In a painting robot's arm, three long drive shafts of 20 mm steel tube each end in a socket that a wrist pinion slides into, blind, when the wrist is fitted. The pinion's tail has a splined part of 27 teeth, module 0.5 and up to 16 mm long, which starts 4 mm inside the socket's front face, and behind it a cone of 8 mm; the joint must slide with about 0.06 mm of side play. From 19 to 22 mm behind the front, a fixed plate with a 25 mm hole keeps the end within 0.5 mm of its place until the pinion enters. The worst shaft carries 48 N·m, and 900 ends are needed a year.

This end joins a plain tube to a fine spline, so I turn it from S355, which welds to the tube, and broach the teeth.

The splined bore is 30 mm long, because the pinion's tail reaches 4 + 16 + 8 = 28 mm in. Behind it a 20 mm socket, 25 mm deep, takes the tube and keeps it in line for welding. That socket is wider than the teeth's roots, so the broach passes straight through.

At 48 N·m the flanks carry 48 / 0.00675 = 7.1 kN. Spread over 27 teeth, 16 mm long and 0.75 mm deep, that is 22 MPa, low enough for unhardened steel.

The outside is 24 mm, which leaves 0.5 mm all round in the plate's hole and over 4 mm of wall outside the teeth. A 2 mm chamfer at the mouth leads the pinion's cone in.

The model, in FreeCAD:

```python
"""Shaft end."""

import math
import FreeCAD as App
import Part
from FreeCAD import Vector


def polar(r, angle):
    return Vector(r * math.cos(math.radians(angle)), r * math.sin(math.radians(angle)), 0)


SPLINE_MODULE = 0.5
SPLINE_TEETH = 27
SPLINE_THIN = 0.03
SHAFT_END_L = 30
SHAFT_SOCKET = 25


def turned(profile):
    """A solid turned about Z from a profile (r, z)."""
    points = [Vector(r, 0, z) for r, z in profile]
    face = Part.Face(Part.makePolygon(points + points[:1]))
    return face.revolve(Vector(0, 0, 0), Vector(0, 0, 1), 360)


def spur(module, teeth, thinner, tip=1.0, root=1.25):
    """A 20 degree involute wheel with a tooth on +x."""
    r = module * teeth / 2
    base, low, high = r * math.cos(math.radians(20)), r - root * module, r + tip * module
    middle = (low + high) / 2

    def half(at):
        roll = math.acos(base / at)
        return math.degrees((math.pi * module / 2 - thinner) / (2 * r) + math.tan(math.radians(20)) - math.radians(20) - math.tan(roll) + roll)

    edges = []
    for k in range(teeth):
        a = 360 * k / teeth
        rise = [polar(q, a - half(q)) for q in (low, middle, high)]
        fall = [polar(q, a + half(q)) for q in (high, middle, low)]
        edges += [Part.Arc(*rise).toShape(),
                  Part.LineSegment(rise[-1], fall[0]).toShape(),
                  Part.Arc(*fall).toShape(),
                  Part.LineSegment(fall[-1], polar(low, a + 360 / teeth - half(low))).toShape()]
    return Part.Face(Part.Wire(edges))


def spline_bore():
    return spur(SPLINE_MODULE, SPLINE_TEETH, -SPLINE_THIN, tip=1.25, root=0.5)


top = SHAFT_END_L + SHAFT_SOCKET
end = turned([
    (6.25 + 2, 0), (12 - 1.5, 0), (12, 1.5),
    (12, top - 0.5), (12 - 0.5, top),
    (10.03 + 0.5, top), (10.03, top - 0.5),
    (10.03, SHAFT_END_L), (6.25, SHAFT_END_L), (6.25, 2),
])
end = end.cut(spline_bore().extrude(Vector(0, 0, SHAFT_END_L)))

result = end
Part.show(result)
```
